This cover closes the front of a milling robot's column and runs back over its top. Measure from its front face (x forward), the centreline (y left) and the floor (z up).

1. Below, it lies on a cast seat at x −2, with M3 threads at y ±37.5, z 19. Above, it lies on M3 standoffs at x −72, y ±17, z 249.
2. The side covers leave 92.4 mm. The top cover's opening narrows to 58.5 mm from x −33 to −68, then to 26.2 mm at its end, x −92.2.
3. Two 5 mm plates at y ±27.5 move between z 44.5 and 221. Self-adhesive brushes, 10 mm wide and 193 mm long, keep dust out round them from behind this cover.
4. A duct 62.4 mm wide passes below z 22.
5. A 12 mm button stands at x −65.
6. A removable guard has 6 mm pegs at y ±39.5, z 34, spaced to ±0.2 mm. Magnets at y ±17, z 38 and y ±41.8, z 115 hold it to this cover.
7. Another magnet, at y −41.8, z 62, must work a reed switch behind the cover.
8. Wood dust; 500 a year.

The magnets need a steel that attracts them, and the face is bare to dust and hands. Ferritic stainless 430 answers both; 304 would not hold the guard. The cover is laser cut from 2 mm sheet and bent twice, so front, brow and top are one piece without a seam.

The two slots are 6 mm wide and run from z 41 to 228, which leaves at least 2 mm between the plates' corners and the slots' round ends at each end of travel.

The left peg enters a round hole of 6.2 mm and sets the guard's place. The right one enters a slot 6.8 mm wide and 6.2 mm high, so the moulding's spacing may vary while the height stays set.

The steel that holds the guard would also screen the reed switch. A notch 10 mm deep and 16 mm tall in the right edge lets that magnet's field through. A second notch, 63.4 mm wide, clears the duct. The button passes a 12.2 mm hole.

The part in FreeCAD (millimetres):

```python
"""Front cover. Its front face lies at x = 112 here, not at 0 as in the brief; y and z are the brief's."""

import math
import FreeCAD as App
import Part
from FreeCAD import Vector


def other_side(half):
    return [(x, -y, *rest) for x, y, *rest in reversed(half)]


def both_sides(half):
    return [*half, *other_side(half)]


TUNNEL_MOUTH = 29
TUNNEL_ROOF_Z = 23
PANEL_X, PANEL_HALF, PANEL_T, PANEL_BEND_R, PANEL_FOOT_Z = 112, 46, 2, 7, 14
TOP_Z = 251
BROW_Z = 243
BROW_X = 79
TONGUE = [(103, PANEL_HALF), (BROW_X, 29), (44, 29), (20, 13)]  # the front cover as it runs over the top
TONGUE_SCREWS, BUTTON_X, BUTTON_D = both_sides([(40, 17)]), 47, 12
PANEL_SCREW_Y = 37.5
PANEL_SCREW_Z = 19
PANEL_NOTCH = (2 * TUNNEL_MOUTH + 5.4, 2 * (TUNNEL_ROOF_Z - PANEL_FOOT_Z))  # passes the duct; centred on the cover's foot, so half its height cuts
SLOT_Y, SLOT_W, SLOT_Z = 27.5, 6, (41, 228)
WING_MAGNET = (41.8, 115)
GUARD_PEG, GUARD_PEG_D, PEG_SLOT_L = (39.5, 34), 6, 6.8  # (y, z); the pegs carry it: the left one centres it, the right one stands in a slot
SENSING_MAGNET, REED_WINDOW = (-WING_MAGNET[0], 62), (10, 16)  # (y, z) of the guard switch's own magnet, and the notch that keeps the front cover's steel clear of it

CUT_X, CUT_T = PANEL_X - PANEL_T - 1, PANEL_T + 2  # cutters stand 1 mm proud of the sheet on each side


def outline(corners):
    """A face through corners (x, y, radius), counterclockwise."""
    points, arcs = [Vector(c[0], c[1], 0) for c in corners], []
    for k, corner in enumerate(corners):
        before = (points[k] - points[k - 1]).normalize()
        after = (points[(k + 1) % len(points)] - points[k]).normalize()
        turn = math.atan2(before.cross(after).z, before.dot(after))
        inward = Vector(0, 0, 1).cross(before + after).normalize()
        tip = points[k]
        r = corner[2] if len(corner) > 2 else 0
        run = r * math.tan(abs(turn) / 2)
        arcs.append((tip - before * run, tip + inward * math.copysign(r / math.cos(turn / 2) - r, turn), tip + after * run, r))
    edges = []
    for k, (start, middle, end, r) in enumerate(arcs):
        edges.append(Part.LineSegment(arcs[k - 1][2], start).toShape())
        if r:
            edges.append(Part.Arc(start, middle, end).toShape())
    return Part.Face(Part.Wire(edges))


def tongue_plan():
    return both_sides([(140, PANEL_HALF), *[(x, y, 4) for x, y in TONGUE]])


def panel_line():
    """The corners (x, z) of the front cover's outer face."""
    return [(PANEL_X, PANEL_FOOT_Z), (PANEL_X, BROW_Z), (BROW_X, TOP_Z), (TONGUE[-1][0], TOP_Z)]


def folded(line, t, r):
    """The section of a sheet of thickness t that lies left of a line of corners, with inner bend radius r."""
    points = [Vector(x, y, 0) for x, y in line]
    ways = [(b - a).normalize() for a, b in zip(points, points[1:])]
    near, far = [], []
    for point, before, after in zip(points, [ways[0], *ways], [*ways, ways[-1]]):
        turn = math.atan2(before.cross(after).z, before.dot(after))
        inner = point + Vector(0, 0, 1).cross(before + after).normalize() * (t / math.cos(turn / 2))
        near.append((point.x, point.y, (r + t * (turn > 0)) * bool(turn)))
        far.append((inner.x, inner.y, (r + t * (turn < 0)) * bool(turn)))
    return outline(near + far[::-1])


def panel_hole(y, z, r):
    return Part.makeCylinder(r, CUT_T, Vector(CUT_X, y, z), Vector(1, 0, 0))


def panel_window(y, z, width, height, r):
    """A cutter with rounded corners, centred on (y, z)."""
    box = Part.makeBox(CUT_T, width, height, Vector(CUT_X, y - width / 2, z - height / 2))
    return box.makeFillet(r, [e for e in box.Edges if e.BoundBox.XLength > CUT_T / 2 and e.BoundBox.YLength < 0.01 and e.BoundBox.ZLength < 0.01])


def panel_slot(y):
    r = SLOT_W / 2
    low, high = SLOT_Z[0] + r, SLOT_Z[1] - r
    a, b = Vector(CUT_X, y + r, low), Vector(CUT_X, y + r, high)
    c, d = Vector(CUT_X, y - r, high), Vector(CUT_X, y - r, low)
    wire = Part.Wire([
        Part.LineSegment(a, b).toShape(),
        Part.Arc(b, Vector(CUT_X, y, high + r), c).toShape(),
        Part.LineSegment(c, d).toShape(),
        Part.Arc(d, Vector(CUT_X, y, low - r), a).toShape(),
    ])
    return Part.Face(wire).extrude(Vector(CUT_T, 0, 0))


sheet = folded(panel_line(), PANEL_T, PANEL_BEND_R).extrude(Vector(0, 0, 2 * (PANEL_HALF + 1)))
sheet.translate(Vector(0, 0, -(PANEL_HALF + 1)))
sheet.rotate(Vector(0, 0, 0), Vector(1, 0, 0), 90)
cover = sheet.common(outline(tongue_plan()).extrude(Vector(0, 0, TOP_Z + 1)))

cutters = []
for side in (-1, 1):
    cutters.append(panel_slot(side * SLOT_Y))
    cutters.append(panel_hole(side * PANEL_SCREW_Y, PANEL_SCREW_Z, 1.7))
cutters.append(panel_hole(*GUARD_PEG, GUARD_PEG_D / 2 + 0.1))
cutters.append(panel_window(-GUARD_PEG[0], GUARD_PEG[1], PEG_SLOT_L, GUARD_PEG_D + 0.2, 1.5))
cutters.append(panel_window(-PANEL_HALF, SENSING_MAGNET[1], 2 * REED_WINDOW[0], REED_WINDOW[1], 2))
cutters.append(panel_window(0, PANEL_FOOT_Z, *PANEL_NOTCH, 0.8))
for x, y in TONGUE_SCREWS:
    cutters.append(Part.makeCylinder(1.7, CUT_T, Vector(x, y, TOP_Z - PANEL_T - 1)))
cutters.append(Part.makeCylinder(BUTTON_D / 2 + 0.1, CUT_T, Vector(BUTTON_X, 0, TOP_Z - PANEL_T - 1)))

result = cover.cut(cutters).removeSplitter()
Part.show(result)
```
